- Carries a soft tyre on the driven axle of a toy-class floor robot.
- Datum: the tyre's mid-plane, outward positive, mm.
- Tyre: 20 outside, 4.8 wide, free bore 14.3. A groove runs round the middle of the bore, 0.6 deep, 1.4 wide at its mouth and 1.0 at its bottom.
- Axle end: 2.0 across, knurled, ending at +1.7. It steps up to 2.5 at -4.05, level with the carrier's side. Only the two wheels' hubs, against the carrier's two sides, hold the axle endways; rim and tyre mustn't rub there.
- Load 0.9 N; torque 19 N mm running, about 106 if this wheel alone is held while the motor stalls.
- 400,000 a year, two per robot.

The wheel must grip a tyre outside and a thin axle inside. PP is cheap, tough enough to take a knurl without cracking, and moulds in two halves parted at mid-plane.

The rim is 14.8 across, so the tyre sits stretched by 0.5 / 14.3 = 3.5%. A rib 0.6 high fills the tyre's groove and stops it walking off sideways. The parting line and the gate lie on this rib, where the tyre hides them.

A long hub matters more than a thick one for the press fit. It reaches in to -3.8, 0.25 short of the carrier, and the 1.92 bore is 5.5 deep. The axle's bevel gear pushes it endways with 0.26 of the tooth force, until one hub runs on the carrier. With the teeth at a radius of 4.5, the rubbing at 1.8 and a friction of 0.3, that takes 0.26 x 0.3 x 1.8 / 4.5 = 3% of the axle's torque, which does no harm. But it also pulls that hub off its end of the axle, with 0.26 x 106 / 4.5 = 6 N when the motor stalls, and only the press fit resists. The axle's end stops on a 1 mm floor, which sets the track, and a 1 mm hole vents it. Whether the knurl holds 106 N mm in PP, and this 6 N with it, is to be tested.

Between hub and rim is a web 1.5 thick, with six small dimples in its outer face.

The part in build123d (millimetres):

```python
"""Drive wheel."""

import math
from functools import cache
from build123d import *

ADD = Mode.ADD
CUT = Mode.SUBTRACT


def lean(height, draft=1.0):
    """How far a wall with this draft moves over that height."""
    return height * math.tan(math.radians(draft))


RIB_DRAFT = 0.6
PRESS_D = 1.92
BORE_END, BORE_VENT = 1, 1  # the floor on which a shaft's end stops in its hub, and the air hole through it
WHEEL_W = 4.8
WHEEL_X = 15.3
WHEEL_RIM_R = 7.4
WHEEL_BOSS = 3.8
AXLE_L = 34


def turned(profile, mode=ADD):
    """Revolves (r, z) corners about the upright axis; a third number rounds that corner."""
    with BuildSketch() as section:
        Polygon(*[p[:2] for p in profile], align=None)
        for p in profile:
            if len(p) > 2:
                fillet(section.vertices().sort_by_distance(p[:2])[0], p[2])
    add(Solid.revolve(Plane.XZ * section.face(), 360, Axis.Z), mode=mode)


def post(d, z0, z1, mode=ADD, draft=RIB_DRAFT):
    """A round boss or hole, d across at z0."""
    turned([(0, z0), (d / 2, z0), (d / 2 - lean(abs(z1 - z0), draft), z1), (0, z1)], mode)


def bore(d, z0, z1, lead=0.3, draft=0):
    """A hole with a lead-in at z0. Bearings and press fits have no draft."""
    way = math.copysign(1, z1 - z0)
    turned([(0, z0), (d / 2 + lead, z0), (d / 2, z0 + way * lead), (d / 2 - lean(abs(z1 - z0), draft), z1), (0, z1)], CUT)


def stopped_bore(d, z0, z1, lead=0.3):
    """A press fit from z0, in which the shaft's end stops on a floor short of z1."""
    bore(d, z0, z1 - BORE_END, lead)
    post(BORE_VENT, z1 - BORE_END, z1, CUT, 0)


@cache
def make_drive_wheel():
    """Its outer face is +z."""
    half, r, out = WHEEL_W / 2 - 0.5, WHEEL_RIM_R, AXLE_L / 2 - WHEEL_X + BORE_END
    with BuildPart() as wheel:
        turned([(0, -WHEEL_BOSS), (2.2, -WHEEL_BOSS), (2.3, -0.3), (r - 1.3, -0.3), (r - 1.2, -half), (r, -half), (r, -0.7), (r + 0.6, -0.5), (r + 0.6, 0.5), (r, 0.7),
                (r, half), (r - 1.2, half), (r - 1.4, 1.2), (2.5, 1.2), (2.4, out, 0.4), (0, out)])
        with PolarLocations(4.3, 6):
            post(1.3, 1.2, 0.6, CUT, 5)
        stopped_bore(PRESS_D, -WHEEL_BOSS, out)
    return wheel.part


result = make_drive_wheel()
```
